240 a year: a removable panel for the openings in a transport robot's side wall, through which a technician reaches the drives.

Datum: centre of the opening, x along the wall, y up. The opening is 193 x 218 with corners of R20.5. Behind it, four M4 threaded supports stand at (±60.5, ±95), their ends 3.04 below the wall's outer face. The panel must lie flush, with an even seam.

It carries a bought flush ring pull: case 76 x 58, body through an opening 50 square with R6, four M4 screws at (±31.5, ±22.5) from its own centre, nuts behind. Passing carts bump the panel, and it is seen by customers. Indoors, dry.

A flat plate does this job, so it is laser-cut from 3.04 mm mild steel and powder coated. That gauge brings its face level with the wall when it rests on the supports, and resists dents better than a thinner sheet.

The outline is 192 x 217 mm with R20 corners, which leaves a seam of 0.5 mm all round.

The four fixing holes are countersunk, so that no head stands out to catch on a cart. An M4 head needs 2.2 mm of depth, which leaves 0.8 mm of straight hole under it.

The ring pull sits 3 mm above the panel's centre. Its opening and its four plain 4.5 mm holes are cut in the same laser program.

CAD program (OpenSCAD, mm):

```openscad
// Side hatch.

$fn = 96;

PANEL_T = 3.04;
SIDE_HATCH = [192, 217, 20];  // width, length, corner radius
SIDE_PULL_UP = 3;
SIDE_SCREWS = [for (x = [-60.5, 60.5], y = [-95, 95]) [x, y]];
PULL_HOLE = [50, 50, 6];
PULL_SCREWS = [for (x = [-31.5, 31.5], y = [-22.5, 22.5]) [x, y]];
CLEAR_4 = 4.5;  // ISO 273, medium
SINK_4 = 8.96;  // ISO 10642 heads
eps = 0.01;

// Plain holes from z = 0 down.
module drilled(points, d, depth) {
    for (p = points)
        translate([p[0], p[1], -depth - eps])
            cylinder(d = d, h = depth + 2 * eps);
}

// Countersunk clearance holes.
module sunk(points, head_d, hole_d, depth) {
    head = head_d / 2;
    hole = hole_d / 2;
    for (p = points)
        translate(p)
            rotate_extrude()
                polygon([
                    [0, eps], [head, eps], [head, 0], [hole, hole - head],
                    [hole, -depth - eps], [0, -depth - eps]
                ]);
}

// A rounded rectangle from [width, length, radius].
module rounded(size) {
    offset(r = size[2])
        square([size[0] - 2 * size[2], size[1] - 2 * size[2]], center = true);
}

// What a ring pull needs in a hatch: its opening and four screw holes.
module pull_holes() {
    translate([0, 0, -PANEL_T - eps])
        linear_extrude(height = PANEL_T + 2 * eps)
            rounded(PULL_HOLE);
    drilled(PULL_SCREWS, CLEAR_4, PANEL_T);
}

difference() {
    translate([0, 0, -PANEL_T])
        linear_extrude(height = PANEL_T)
            rounded(SIDE_HATCH);
    translate([0, SIDE_PULL_UP, 0])
        pull_holes();
    sunk(SIDE_SCREWS, SINK_4, CLEAR_4, PANEL_T);
}
```
